Behind a panelboard's door, a removable guard must let users reach the breakers' handles and nothing live. Take x from the box's middle, z from its underside, y backward from its rim.

- Main breakers and the interlock between them: a block 193 x 102 mm, centred at x 0, z 717.
- Branch breakers: two columns of noses, 45 x 356 mm, centred at x ±66, z 302.
- Four brackets with M5 threads: x ±124, z 43 and 957, faces at y 16.5. Welding scatters their heights. The screws must also earth the guard.
- The opening's side edges are at x ±201, in 1.5 mm sheet. Sills bound it at z 24 and 976.
- The door's earth lead bows past the guard's left side edge. Edging 150 mm long, centred at z 240, keeps it off the cut sheet; the edging's 1.5 mm crown may not stand in front of the rim.
- No gap may pass a 12 mm finger.
- An electrician lifts the guard out by hand. The shut door leaves 19 mm in front of the rim.
- 400 a year.

Finger safety sets the openings and edges of this 1.5 mm DC01 panel, which is laser cut, folded and powder coated.

- **Openings.** The 196 x 105 mm window leaves 1.5 mm round the mains' block. The two 46 x 361 mm slots leave 0.5 mm beside the branch noses, 1 mm below and 4 mm above.
- **Edges.** At 396 x 946 mm the panel stays 3 mm from the opening, or 6 mm along the pull. Its side flanges come forward to the rim's plane. Without them, the way in behind the rim would be 13.8 mm across, enough for a finger. A notch in the left flange, 150.4 mm long and 1.5 mm deep, lets the edging lie flush.
- **Pull.** It is folded from the top edge, 154 mm wide, with a 13 mm lip to grip. It reaches 10 mm in front of the rim, clear of the door.
- **Screws.** Upright slots, 6 x 11 mm, take up the brackets' scatter. Serrated washers under their heads cut through the paint, so the screws earth the panel.

The part in FreeCAD (millimetres):

```python
"""Dead front. Side flanges and pull are folded toward the user; the origin is the middle of its back.

Here y runs up and z toward the user; the origin lies at the brief's x 0, y 16.5, z 500.
"""

import FreeCAD as App
import Part
from FreeCAD import Vector

SHEET = 1.5
BEND = 2 * SHEET  # outside radius
SEAM = 0.2
RELIEF = 2
HAND_R = 3  # corners of sheet that hands or cables meet
HEIGHT = 1000
MID = HEIGHT / 2
RIM = 24
FRONT_Y = 15
FRONT_WIDTH, FRONT_HEIGHT = 396, 946
FRONT_SCREW_X, FRONT_SCREW_Z, FRONT_HOLE = 124, 457, 6
FRONT_ADJUST, FRONT_SLOT_DROP = 5, 1.5  # upright slots take up the scatter of the welded box
PULL_WIDTH, PULL_REACH, PULL_LIP, PULL_DROP = 154, 25, 13, 3
WINDOW_WIDTH, WINDOW_HEIGHT = 196, 105
SLOT_WIDTH, SLOT_HEIGHT, SLOT_Z = 46, 361, 303.5  # DIN 43880 cover window
MAIN_Z = 717
COLUMN_X = 66
EDGING_Z = 240
EDGING_LENGTH = 150
EDGING_CROWN = 1.5
SIDES = (-1, 1)


def folded(outer, inner, along):
    """A folded strip, from the outer and inner corners of its section."""
    strip = Part.Face(Part.makePolygon(outer + inner[::-1] + outer[:1])).extrude(along)
    for points, radius in ((outer, BEND), (inner, BEND - SHEET)):
        middles = [p + along * 0.5 for p in points[1:-1]]
        bends = [e for e in strip.Edges if any(e.CenterOfMass.isEqual(m, 0.001) for m in middles)]
        strip = strip.makeFillet(radius, bends)
    return strip


def window(x, y, width, height):
    """A cutter through the sheet, centred on x and y."""
    return Part.makeBox(width, height, SHEET, Vector(x - width / 2, y - height / 2, 0))


def upright_slot(x, y):
    """A cutter for a screw slot, centred on x and y."""
    r, h = FRONT_HOLE / 2, FRONT_ADJUST / 2
    a, b = Vector(x + r, y - h, 0), Vector(x + r, y + h, 0)
    c, d = Vector(x - r, y + h, 0), Vector(x - r, y - h, 0)
    outline = Part.Wire([
        Part.LineSegment(a, b).toShape(),
        Part.Arc(b, Vector(x, y + h + r, 0), c).toShape(),
        Part.LineSegment(c, d).toShape(),
        Part.Arc(d, Vector(x, y - h - r, 0), a).toShape(),
    ])
    return Part.Face(outline).extrude(Vector(0, 0, SHEET))


side, end = FRONT_WIDTH / 2, FRONT_HEIGHT / 2
rim = FRONT_Y + SHEET
top = end - PULL_DROP
root, reach = top - BEND - SHEET, SHEET + PULL_REACH

# Panel with its side flanges
panel = folded(
    [Vector(-side, -end, rim), Vector(-side, -end, 0), Vector(side, -end, 0), Vector(side, -end, rim)],
    [Vector(-side + SHEET, -end, rim), Vector(-side + SHEET, -end, SHEET),
     Vector(side - SHEET, -end, SHEET), Vector(side - SHEET, -end, rim)],
    Vector(0, FRONT_HEIGHT, 0),
)
corners = [e for e in panel.Edges
           if abs(e.CenterOfMass.z - rim) < 0.001 and abs(abs(e.CenterOfMass.y) - end) < 0.001]
panel = panel.makeFillet(HAND_R, corners)

# Edging notch, windows, screw slots and room for the pull
edging = EDGING_LENGTH + 2 * SEAM
cutters = [
    Part.makeBox(SHEET, edging, EDGING_CROWN, Vector(-side, EDGING_Z - MID - edging / 2, rim - EDGING_CROWN)),
    window(0, MAIN_Z - MID, WINDOW_WIDTH, WINDOW_HEIGHT),
]
for i in SIDES:
    cutters.append(window(i * COLUMN_X, SLOT_Z - MID, SLOT_WIDTH, SLOT_HEIGHT))
    for j in SIDES:
        cutters.append(upright_slot(i * FRONT_SCREW_X, j * FRONT_SCREW_Z - FRONT_SLOT_DROP))
cutters.append(window(0, root + RIM / 2, PULL_WIDTH + 2 * RELIEF, RIM))
for cutter in cutters:
    panel = panel.cut(cutter)

# Pull
x = -PULL_WIDTH / 2
lip = top - PULL_LIP
pull = folded(
    [Vector(x, root, 0), Vector(x, top, 0), Vector(x, top, reach), Vector(x, lip, reach)],
    [Vector(x, root, SHEET), Vector(x, top - SHEET, SHEET),
     Vector(x, top - SHEET, reach - SHEET), Vector(x, lip, reach - SHEET)],
    Vector(PULL_WIDTH, 0, 0),
)
corners = [e for e in pull.Edges
           if abs(e.CenterOfMass.y - lip) < 0.001 and abs(e.CenterOfMass.z - (reach - SHEET / 2)) < 0.001]
pull = pull.makeFillet(HAND_R, corners)

result = panel.fuse(pull).removeSplitter()
Part.show(result)
```
